- Goes between the screw heads and the top of a carbon lift propeller, so that the heads do not dig into the hub.
- Datum: the rotor axis. The hub is 19 mm across with a flat top. Two M3 button-head screws stand 6 mm to each side.
- The motor's shaft ends below the hub's top.
- Load: 39 N of thrust and 0.79 N·m of torque, at up to 8,100 rpm.
- Room above is free. It must not upset the balance.
- Outdoors. 1,200 a year, four per aircraft.

Torque reaches the hub by friction under the two screws, so they must be tight, and carbon laminate crushes under small heads. Two bare heads bear on about 36 mm². One shared plate touches roughly 165 mm², but it is too thin to load all of that evenly. Spreading at about 45°, each head's load reaches a ring some 8 mm across, which makes roughly 80 mm² for the two, still over twice as much.

It is a slot shape of 21 x 11 mm with holes of 3.2 mm, 12 apart. Rounded ends leave 2.9 mm of metal outside each hole. The shape is the same either way round, so it adds no imbalance of its own.

I cut it by laser from 1.2 mm aluminium 5052-H32, which does not rust and costs little length of screw. Tumbling takes off the burrs that would otherwise mark the hub. Bare aluminium corrodes against carbon in the wet, though, so the plates are anodised and sealed after tumbling. A film of 15 µm narrows the holes by some 0.015 mm, which leaves the M3 screws their play. The heads can scratch through it as they are tightened, so a plate that shows white powder round them is replaced. Since the shaft ends lower down, the plate needs no centre hole.

CAD program (FreeCAD, mm):

```python
"""Propeller washer."""

import FreeCAD as App
import Part
from FreeCAD import Vector

PROP_HOLES = 12
PROP_WASHER = (21, 11, 1.2)  # aluminium 5052-H32, anodised and sealed against the carbon hub


def about(middle, size):
    return middle - size / 2, middle + size / 2


PROP_SCREWS = [(x, 0) for x in about(0, PROP_HOLES)]

length, width, thickness = PROP_WASHER
r = width / 2
x0, x1 = about(0, length - width)
outline = Part.Wire([
    Part.LineSegment(Vector(x0, -r, 0), Vector(x1, -r, 0)).toShape(),
    Part.Arc(Vector(x1, -r, 0), Vector(x1 + r, 0, 0), Vector(x1, r, 0)).toShape(),
    Part.LineSegment(Vector(x1, r, 0), Vector(x0, r, 0)).toShape(),
    Part.Arc(Vector(x0, r, 0), Vector(x0 - r, 0, 0), Vector(x0, -r, 0)).toShape(),
])
washer = Part.Face(outline).extrude(Vector(0, 0, thickness))
for x, y in PROP_SCREWS:
    washer = washer.cut(Part.makeCylinder(3.2 / 2, thickness, Vector(x, y, 0)))

result = washer
Part.show(result)
```
